A robot joint's motor shaft needs its fixed bearing carried on the motor's axis, with a holding brake behind it. Zero is the motor housing's rear face; plus is rearward. Angles share one zero.

- Housing: 56 mm H6 bore, 69 mm outside; M2.5 threads at radius 30.5 mm, 67° and every 90°; a 2.5 mm dowel at 135° on that radius, 2.5 mm proud.
- Windings end at -5.4 mm.
- Bearing: 26 × 5 mm, from -5.5 mm. Its retainer takes three M2 screws at radius 15.6 mm, 90° and every 120°.
- Brake magnet: 53.94 mm across, +1 to +10 mm; three M2.5 threads at radius 24.5 mm, 15° and every 120°; dowel at radius 24 mm, 45°; spring adjusters at 0° and every 90°, set from the front.
- Rear cover: 66 mm bore; four M2.5 screws at radius 30.5 mm from 0°.
- Board pillars: M2, radius 29.7 mm, at 22, 112, 202 and 289°.
- An 11.5 × 5 mm plug passes at 310°.
- Thrust 150 N; brake torque 1 N m. 1,000 a year.

The motor's air gap depends on how well the bearing follows the housing bore. So the 26 mm bearing seat and the 55.99 mm front pilot are turned in one chucking, from 6061-T6 bar, which is then milled. It stays bare: an anodic film of 10 µm would add about 0.01 mm to the pilot's diameter, all of its least play in the housing, and take as much from the bearing seat.

The shape is a cup with a hub. The hub, 37 mm across, reaches forward to -5.35 mm, so the bearing stands 0.15 mm proud for its retainer to clamp. A 1.5 mm shoulder takes thrust the other way. Behind a 3 mm web, a 54 mm recess centres the brake magnet.

The web does several jobs: it takes the magnet's three countersunk screws and its dowel, and four 4.5 mm holes let a key reach the spring adjusters.

The rim reaches back to +12.5 mm. It holds the through holes to the housing, the threads for cover and pillars, and a 65.98 mm spigot for the cover. A window 13 mm wide, from 22.4 to 29.5 mm radius, passes the plug and still leaves 3.1 mm of wall at the spigot.

The part in build123d (millimetres):

```python
"""Brake seat. Carries the rotor's fixed bearing in its hub, and the brake behind it.

The housing's rear face, the brief's zero, is at z = 60 here; plus z is rearward.
"""

import math
from build123d import *

EDGE, LEAD_IN = 0.3, 0.5  # broken edges; chamfers of pilots and seats
PILOT_PLAY = 0.01  # on diameters, as all plays: the pilot that centres the rotor's bearing
SLIP_PLAY = 0.02
PITCH = {2: 0.4, 2.5: 0.45, 3: 0.5, 4: 0.7}  # ISO coarse threads
CLEARANCE = {2: 2.4, 2.5: 2.9, 3: 3.4}
DRILL_POINT = 140


def around(count, first=0):
    return [first + k * 360 / count for k in range(count)]


BODY_D = 69
GROOVE_D = 66
SEAT_Z = 60
SEAT_STEP_Z = 70
REAR_BEARING = (17, 26, 5, 54.5)  # 6803
REAR_SHOULDER_Z = REAR_BEARING[3] + REAR_BEARING[2]
RETAINER_BORE_D = 23
RETAINER_NIP = 0.15
RETAINER_SCREW_R, RETAINER_SCREW_ANGLES = 15.6, around(3, 90)
SPIGOT_L = 2
SEAT_PILOT_D, SEAT_END_Z, SEAT_HUB_D = 56, 72.5, 37
REAR_SCREW_R, SEAT_SCREW_ANGLES, COVER_SCREW_ANGLES = 30.5, around(4, 67), around(4)
COVER_THREAD_DEPTH = 5
DOWEL_DEPTH = 3.5
DOWEL_CLEARANCE_D = 2.6
SEAT_DOWEL, BRAKE_DOWEL = (30.5, 135), (24, 45)  # radius and angle
SEAT_HUB_Z, SEAT_WEB_Z = REAR_BEARING[3] + RETAINER_NIP, SEAT_Z - SPIGOT_L
LEAD_ANGLE, LEAD_WAY_W, LEAD_WAY_R, LEAD_WAY_OUTER_R, LEAD_WAY_CORNER = 310, 13, 22.4, 29.5, 2.1
BRAKE_D = 54
BRAKE_Z = 61
BRAKE_SCREW_R = 24.5
BRAKE_SCREW_ANGLES = around(3, 15)
SPRING_R = 24
SPRING_ANGLES = around(4)
ADJUSTER_HOLE_D = 4.5
PILLAR_R = 29.7
PILLAR_ANGLES = [22, 112, 202, 289]
PILLAR_THREAD_DEPTH = 4.8


def polar(r, angle):
    return r * math.cos(math.radians(angle)), r * math.sin(math.radians(angle))


def profile(*corners):
    """A closed turned profile as (diameter, z) points. A third number chamfers that corner."""
    points = []
    for k, (d, z, *size) in enumerate(corners):
        if not size:
            points.append((d, z))
            continue
        for other in (corners[k - 1], corners[(k + 1) % len(corners)]):
            share = size[0] / math.hypot((other[0] - d) / 2, other[1] - z)
            points.append((d + (other[0] - d) * share, z + (other[1] - z) * share))
    return points


SEAT = profile(
    (REAR_BEARING[1], SEAT_HUB_Z, EDGE), (SEAT_HUB_D, SEAT_HUB_Z, EDGE), (SEAT_HUB_D, SEAT_WEB_Z), (SEAT_PILOT_D - PILOT_PLAY, SEAT_WEB_Z, EDGE), (SEAT_PILOT_D - PILOT_PLAY, SEAT_Z),
    (BODY_D, SEAT_Z, EDGE), (BODY_D, SEAT_STEP_Z, EDGE), (GROOVE_D - SLIP_PLAY, SEAT_STEP_Z), (GROOVE_D - SLIP_PLAY, SEAT_END_Z, EDGE),
    (BRAKE_D, SEAT_END_Z, LEAD_IN), (BRAKE_D, BRAKE_Z), (RETAINER_BORE_D, BRAKE_Z, EDGE), (RETAINER_BORE_D, REAR_SHOULDER_Z), (REAR_BEARING[1], REAR_SHOULDER_Z))


def section(points):
    with BuildSketch(Plane.XZ) as half:
        Polygon(*[(d / 2, z) for d, z in points], align=None)
    return half.sketch


def point_length(d):
    return d / 2 / math.tan(math.radians(DRILL_POINT / 2))


def core_d(thread):
    return thread - PITCH[thread]


def core_depth(thread, depth):
    return depth + 3 * PITCH[thread]


def blind_hole(d, depth):
    """A drilled hole with its point, from z = 0 down."""
    with BuildPart() as hole:
        revolve(section([(0, 1), (d, 1), (d, -depth), (0, -depth - point_length(d))]), Axis.Z)
    return hole.part


def tapped_hole(thread, depth):
    """A blind thread in its deeper core hole, from z = 0 down."""
    core, floor = core_d(thread), core_depth(thread, depth)
    with BuildPart() as hole:
        revolve(section([(0, 1), (thread, 1), (thread, -depth), (core, -depth), (core, -floor), (0, -floor - point_length(core))]), Axis.Z)
    return hole.part


def from_rear(r, angles, z):
    """Places on a bolt circle that look to the rear."""
    return [Rot(0, 0, a) * Pos(r, 0, z) for a in angles]


def from_front(r, angles, z):
    return [place * Rot(180, 0, 0) for place in from_rear(r, angles, z)]


def sink_d(thread):
    """ISO 10642 head."""
    return 2.24 * thread


def lead_notch(inner_r, corner, width=LEAD_WAY_W, length=20):
    """A round-cornered opening for the leads, from inner_r outward."""
    with BuildSketch() as notch:
        with Locations(*from_rear(inner_r, [LEAD_ANGLE], 0)):
            RectangleRounded(length, width, corner, align=(Align.MIN, Align.CENTER))
    return notch.sketch


def lead_way(less=0.0):
    """The window in housing and seat, less a play all round."""
    return lead_notch(LEAD_WAY_R + less, LEAD_WAY_CORNER - less, LEAD_WAY_W - 2 * less, LEAD_WAY_OUTER_R - LEAD_WAY_R - 2 * less)


with BuildPart() as seat:
    revolve(section(SEAT), Axis.Z)
    with Locations(*from_rear(REAR_SCREW_R, SEAT_SCREW_ANGLES, SEAT_END_Z)):
        Hole(CLEARANCE[2.5] / 2)
    with Locations(*from_rear(REAR_SCREW_R, COVER_SCREW_ANGLES, SEAT_END_Z)):
        add(tapped_hole(2.5, COVER_THREAD_DEPTH), mode=Mode.SUBTRACT)
    with Locations(*from_rear(PILLAR_R, PILLAR_ANGLES, SEAT_END_Z)):
        add(tapped_hole(2, PILLAR_THREAD_DEPTH), mode=Mode.SUBTRACT)
    with Locations(*from_front(BRAKE_SCREW_R, BRAKE_SCREW_ANGLES, SEAT_WEB_Z)):
        CounterSinkHole(CLEARANCE[2.5] / 2, sink_d(2.5) / 2, BRAKE_Z - SEAT_WEB_Z, 90)
    with Locations(*from_front(SPRING_R, SPRING_ANGLES, SEAT_WEB_Z)):  # a key reaches the adjusting screws
        Hole(ADJUSTER_HOLE_D / 2)
    with Locations(*from_front(RETAINER_SCREW_R, RETAINER_SCREW_ANGLES, SEAT_HUB_Z)):  # M2 through
        Hole(2 / 2)
    with Locations(*from_front(SEAT_DOWEL[0], SEAT_DOWEL[1:], SEAT_Z)):
        add(blind_hole(DOWEL_CLEARANCE_D, DOWEL_DEPTH), mode=Mode.SUBTRACT)
    with Locations((*polar(*BRAKE_DOWEL), BRAKE_Z)):
        Hole(DOWEL_CLEARANCE_D / 2)
    extrude(Pos(0, 0, SEAT_WEB_Z) * lead_way(), SEAT_END_Z - SEAT_WEB_Z, mode=Mode.SUBTRACT)

result = seat.part
```
